- Under a robot's base, a braided cable trunk 20 mm thick lies on a flat steel cover as a spiral. It winds and unwinds whenever the waist turns. This part lies between the two, so the trunk slides easily and does not chafe.
- Datum: the waist axis.
- About 1.65 m of trunk lies in the spiral. With the waist centred it makes 2.35 turns, between radii of 64 and 158 mm.
- The waist turns ±170°, two shifts a day.
- Screw bosses stand on the cover from a radius of 201 mm outward.
- The trunk's underside runs about 3 mm above the cover.
- Dry and dusty; the cover comes off with this part on it.
- 1,200 a year

The spiral doesn't keep its size. When the waist takes half a turn out of it, the same 1.65 m makes only 1.9 turns, and its mean radius grows from about 110 to 140 mm. The outer turn then moves well beyond 158 mm, toward the wall. So I carry the sheet as far as the bosses allow: a disc of 198 mm radius, 3 mm short of them.

PET is smooth, hard-wearing and cheap in sheet. At 1.5 mm it takes half the gap under the trunk and still lies flat.

There are no holes. A screw head would be the very edge that cuts the braid, so transfer tape bonds the disc to the cover, and the two come out together. A plain circle also needs no aligning round the axis. It is laser-cut, which needs no tool.

The part in build123d (millimetres):

```python
"""Glide sheet."""

import math
from build123d import *

def polar(radius, angle, about=(0, 0)):
    return about[0] + radius * math.cos(math.radians(angle)), about[1] + radius * math.sin(math.radians(angle))


GLIDE_SHEET = (198, 1.5)  # radius, thickness
BEND_RADIUS = 8
BEND_K = 0.43


def outline(circles, grow=0, z=0):
    """A closed line of arcs and tangents, anticlockwise round the circles, as a belt would lie."""
    circles = [(x, y, r + grow) for x, y, r in circles]
    if len(circles) == 1:
        return Wire.make_circle(circles[0][2], Plane((*circles[0][:2], z)))
    pairs = list(zip(circles, circles[1:] + circles[:1]))
    normals = [math.degrees(math.atan2(b[1] - a[1], b[0] - a[0]) - math.acos((a[2] - b[2]) / math.dist(a[:2], b[:2]))) for a, b in pairs]
    edges = []
    for k, (a, b) in enumerate(pairs):
        sweep = (normals[k] - normals[k - 1]) % 360 - (360 if a[2] < 0 else 0)
        arc = [(*polar(a[2], normals[k - 1] + sweep * share, a), z) for share in (0, 0.5, 1)]
        edges += [Edge.make_three_point_arc(*arc), Edge.make_line(arc[2], (*polar(b[2], normals[k], b), z))]
    return Wire(edges)


def block(x, y, z):
    """A box between two values on each axis."""
    return Solid.make_box(abs(x[1] - x[0]), abs(y[1] - y[0]), abs(z[1] - z[0]), Plane((min(x), min(y), min(z))))


def blank(circles, *holes):
    """A flat outline with round holes (points, diameter)."""
    return Face(outline(circles), [outline([(*at, d / 2)]) for points, d in holes for at in points])


def bend_allowance(thickness, angle):
    return math.radians(angle) * (BEND_RADIUS + BEND_K * thickness)


def flap_place(thickness, angle):
    """Where the part of a flat beyond its bend line x = 0 goes when it is folded up."""
    half = bend_allowance(thickness, angle) / 2
    return Pos(-half, 0, thickness + BEND_RADIUS) * Rot(0, -angle, 0) * Pos(-half, 0, -thickness - BEND_RADIUS)


def folded(flat, thickness, angle):
    """Adds a sheet that is folded up along x = 0."""
    half, sheet, far = bend_allowance(thickness, angle) / 2, Solid.extrude(flat, (0, 0, thickness)), (-500, 500)
    fixed, flap = (sheet & block((-500, -half), far, far)).solid(), (sheet & block((half, 500), far, far)).solid()
    add(fixed)
    revolve(fixed.faces().sort_by(Axis.X)[-1], Axis((-half, 0, thickness + BEND_RADIUS), (0, -1, 0)), angle)
    add(flap_place(thickness, angle) * flap)


def glide_sheet_flat():
    return blank([(0, 0, GLIDE_SHEET[0])])


flat = glide_sheet_flat()
thickness = GLIDE_SHEET[1]
bend = 0

with BuildPart() as sheet:
    if bend:
        folded(flat, thickness, bend)
    else:
        extrude(flat, thickness, dir=(0, 0, 1))

result = sheet.part
```
